- Starboard one of two upright plates, 4 mm apart, that carry a model glider's pitch axle in a wind tunnel.
- Datum: the axle; x downwind, z up.
- The axle's sleeve is 5.95 mm in diameter and 6.2 mm long, between a hub and a washer. It is turned 0.2 mm longer than the plate's sheet measures.
- The foot's top is at z = -338.3 and its socket is 30 mm deep. The socket is 24.1 mm long in x and 16.1 mm wide, for both plates and the 4 mm spacer between them. Its width is cut 0.1 mm over what these three sheets measure together.
- A nine-wire lead with an 11 x 2.9 mm plug must enter the gap from outside near z = -304 and leave near z = -46. A spacer fills the gap from x = -4 to 12.
- At the end of travel a rod's eye comes to x = 17.4, between z = -64 and -72. Keep 1.5 mm clear.
- Load at the axle: 9 N up and 2.4 N downwind. It may move 1 mm.
- Two a year.

The sleeve's length leaves room for a 6 mm plate, and acrylic is stiff enough if the plate is wide along the wind. At 36 mm, 2.4 N bends it 0.44 mm (338 mm long, E = 3 GPa).

It is laser-cut, and the 6 mm bore is reamed for the sleeve. Below, a 24 mm tang enters the socket, and its shoulders rest on the foot. It is cemented there, as the 9 N would lift a loose one out. The tang is 29 mm long, 1 mm less than the socket. One of 30 mm would have nothing to spare in a socket built up of five sheets: in a thinner foot it would bottom first and hold the shoulders up. Five sheets that are each 0.2 mm thin use up the whole 1 mm, so the socket is measured first and the tang cut 1 mm shorter than that. Stress in the tang is 2.4 N x 338 mm / 576 mm³ = 1.4 MPa.

Two upright slots, 12 x 6 mm at x = -9, pass the plug and lie ahead of the spacer.

The downwind edge, at x = 18, would foul the rod's eye by 0.6 mm. A shallow arc, 80 mm long and 3 mm deep, clears it without a sharp notch. The top is rounded and ends 10 mm above the axle.

CAD program (build123d, mm):

```python
"""Far (starboard) strut, drawn flat: its origin is the axle, its y is the brief's z, and its z runs through the thickness."""

from build123d import *

STAND_PLATE = 6
STAND_H, PIN_DROP = 400, 10
PIN_Z = STAND_H - PIN_DROP
SENSOR_H = 15.7
BASE_TOP = SENSOR_H + STAND_PLATE
FOOT_LAYERS = 5
FOOT_H = FOOT_LAYERS * STAND_PLATE
STRUT_W, STRUT_R, TANG_W = 36, 14, 24
TANG_GAP = 1  # under the tang, so that the shoulders rest on the foot; the tang is cut to the socket's measured depth less this
BRACE_RELIEF, BRACE_RELIEF_L, BRACE_RELIEF_AT = 3, 80, -80  # in the downwind edge, where the rod's eye comes at the end of travel
TETHER_SLOT, TETHER_X, TETHER_IN, TETHER_OUT = (12, 6), -9, 86, 344
SLEEVE_D = 6


def make_near_strut():
    """The port plate, which is also this one before its slots and relief are cut. Both are cemented into the foot with a bar through their bores to line them up."""
    shoulder = PIN_Z - BASE_TOP - FOOT_H
    with BuildPart() as part:
        with BuildSketch() as outline:
            with Locations((0, PIN_DROP)):
                Rectangle(STRUT_W, PIN_DROP + shoulder, align=(Align.CENTER, Align.MAX))
            fillet(outline.vertices().group_by(Axis.Y)[-1], STRUT_R)
            with Locations((0, -shoulder)):
                Rectangle(TANG_W, FOOT_H - TANG_GAP, align=(Align.CENTER, Align.MAX))
            chamfer(outline.vertices().group_by(Axis.Y)[0], 1)
        extrude(amount=STAND_PLATE)
        Hole(SLEEVE_D / 2)
    return part.part


with BuildPart() as part:
    add(make_near_strut())
    with BuildSketch():
        with Locations(*[(TETHER_X, z - PIN_Z) for z in (TETHER_IN, TETHER_OUT)]):
            SlotOverall(*TETHER_SLOT, rotation=90)
        with BuildLine():
            ends = [(STRUT_W / 2, BRACE_RELIEF_AT + side * BRACE_RELIEF_L / 2) for side in (-1, 1)]
            ThreePointArc(ends[0], (STRUT_W / 2 - BRACE_RELIEF, BRACE_RELIEF_AT), ends[1])
            Line(*ends)
        make_face()
    extrude(amount=STAND_PLATE, mode=Mode.SUBTRACT)

result = part.part
```
